Each half of an enlarger lens has an air gap between a meniscus and a doublet, and this ring holds it. Distances are in mm from the iris plane outwards.

The meniscus is 28.6 across. Its face bulges outwards towards the ring, with a radius of 40.7 and its vertex at 6.8. The doublet has a ground flat at 5.80, outside diameter 27, round a hollow whose vertex lies at 9.6. The gap on the axis must therefore be 2.8, within 0.05.

The cell's bore round the ring is 33 across. Below it, a cone narrows from 33 at 4.5 to 29 at 4.1, and the ring may not touch this. A threaded ring clamps the whole stack through the spacer. Keep 27 clear for light. Two per lens make 2,000 a year, and they are fitted by hand, so it should be plain which way up they go.

One side meets a curved face and the other a flat, so the two sides differ, and that shows the fitter which way up the ring goes.

Against the meniscus I cut a bevel 0.5 mm wide, tangent to the glass at radius 13.75 mm. It ends at radius 14, inside the glass's rim. The other side is flat and bears on the doublet's ground flat. Between them the ring is 1.5 mm high at most.

Outside the bevel the underside slopes up to a 1 mm edge and stays about 0.3 mm clear of the cell's cone. The ring is 32.94 mm across, so it drops into the bore, and 27 mm inside.

It is turned from brass C360 tube and parted off. The flat side is then faced to thickness, which sets the air gap. Blackening keeps the inner edge from reflecting.

The part in FreeCAD (millimetres):

```python
"""Spacer."""

import FreeCAD as App
import Part
from FreeCAD import Vector
from math import sqrt

RUN = 0.03  # radial play in the cell's bore, taken off the ring
FLINT_CURVE = 25.9
MENISCUS_CURVE = 40.7
AIR_T = 2.8
MENISCUS_H = 6.8
DOUBLET_R = 16.5
FLINT_CLEAR_R = 13.5
FLINT_H = MENISCUS_H + AIR_T
SEAT_W, SPACER_EDGE = 0.5, 1  # the seats end inside the rims of the glass


def on_glass(vertex, curve, r):
    """The point at radius r of a glass face that bulges away from the iris."""
    return r, vertex - curve + sqrt(curve**2 - r**2)


def seat(vertex, curve, r):
    """Both ends of a bevel that runs outward from r and touches a glass face at its middle."""
    mid, h = on_glass(vertex, curve, r + SEAT_W / 2)
    fall = SEAT_W / 2 * mid / sqrt(curve**2 - mid**2)
    return (r, h + fall), (r + SEAT_W, h - fall)


FLAT_H = on_glass(FLINT_H, FLINT_CURVE, FLINT_CLEAR_R)[1]
SPACER_SEAT = seat(MENISCUS_H, MENISCUS_CURVE, FLINT_CLEAR_R)

r = DOUBLET_R - RUN
points = [*SPACER_SEAT, (r, FLAT_H - SPACER_EDGE), (r, FLAT_H), (FLINT_CLEAR_R, FLAT_H)]
profile = Part.makePolygon([Vector(x, 0, z) for x, z in points + points[:1]])
spacer = Part.Face(profile).revolve(Vector(0, 0, 0), Vector(0, 0, 1), 360)

result = spacer
Part.show(result)
```
